The head of a pallet stopper rides up and down on a round piston rod and must not turn. Your part stands on the fixed flange and stops it turning.

Heights are from the flange's outer face. The flange is 8 mm thick and has an M4 through thread with a 6 mm counterbore 1.5 mm deep, 15 mm from the piston rod's axis. The cylinder body lies across at least part of the thread's far end, and the part must not press on it. The head's base is 9 mm thick, with a notch 6.1 mm wide. Its underside travels from 6 to 21 mm. Pallets pass at 52 mm.

A pallet that leans on one edge of the stop's roller puts about 22 N sideways into the notch. The customer moves the part to another seat to change the stopping direction, with ordinary tools. Dust and oil mist; 3,000 a year.

At its highest the head's base spans 21 to 30 mm, so the rod ends at 30 mm and guides over the whole stroke. With 1.5 mm in the counterbore, the shank is 31.5 mm long.

It is 5.95 mm across, which leaves 0.15 mm in the notch, or about 0.3 degrees of turn either way. I make it from hardened shafting, thread and slot it, then grind and chrome it, because the notch slides on it at every stroke.

The M4 stud is 6 mm long and stops 0.5 mm short of the cylinder body. A 3 mm relief under the shoulder lets the shank seat squarely. With 22 N near the top, 31 mm above the seat, the shank sees 33 MPa. If the relief carried all of that bending it would see about 260 MPa, so the clamped shoulder and counterbore matter. A 1 mm screwdriver slot in the top serves for moving it.

CAD program (CadQuery, mm):

```python
"""Guide rod, drawn upright. Z = 0 is its shoulder, on the counterbore's floor, 1.5 mm below the flange's outer face."""

import cadquery as cq

LEAD_IN = 0.5
SLIP = 0.05  # taken off a shaft that slides in a reamed or bored hole
FLANGE_T = 8
GUIDE_D = 6
GUIDE_SEAT = 1.5
GUIDE_STUD_L = 6
GUIDE_TOP = 38  # from the flange's inner face, so 30 above its outer face
GUIDE_STUD_D, GUIDE_RELIEF_D, GUIDE_RELIEF_L = 4, 3, 1.5  # M4
GUIDE_SLOT_W, GUIDE_SLOT_DEPTH = 1, 1.2  # screwdriver slot
GUIDE_L = GUIDE_TOP - FLANGE_T + GUIDE_SEAT

r, stud, relief = (GUIDE_D - SLIP) / 2, GUIDE_STUD_D / 2, GUIDE_RELIEF_D / 2

# half section from (radius, z) points
rod = (
    cq.Workplane("XZ")
    .polyline([(0, -GUIDE_STUD_L), (stud - LEAD_IN, -GUIDE_STUD_L), (stud, LEAD_IN - GUIDE_STUD_L), (stud, -GUIDE_RELIEF_L),
               (relief, -GUIDE_RELIEF_L), (relief, 0), (r, 0), (r, GUIDE_L - LEAD_IN), (r - LEAD_IN, GUIDE_L), (0, GUIDE_L)])
    .close()
    .revolve(360, (0, 0, 0), (0, 1, 0))
)
slot = cq.Workplane("XY", origin=(0, 0, GUIDE_L)).box(GUIDE_D, GUIDE_SLOT_W, 2 * GUIDE_SLOT_DEPTH)

result = rod.cut(slot)
```
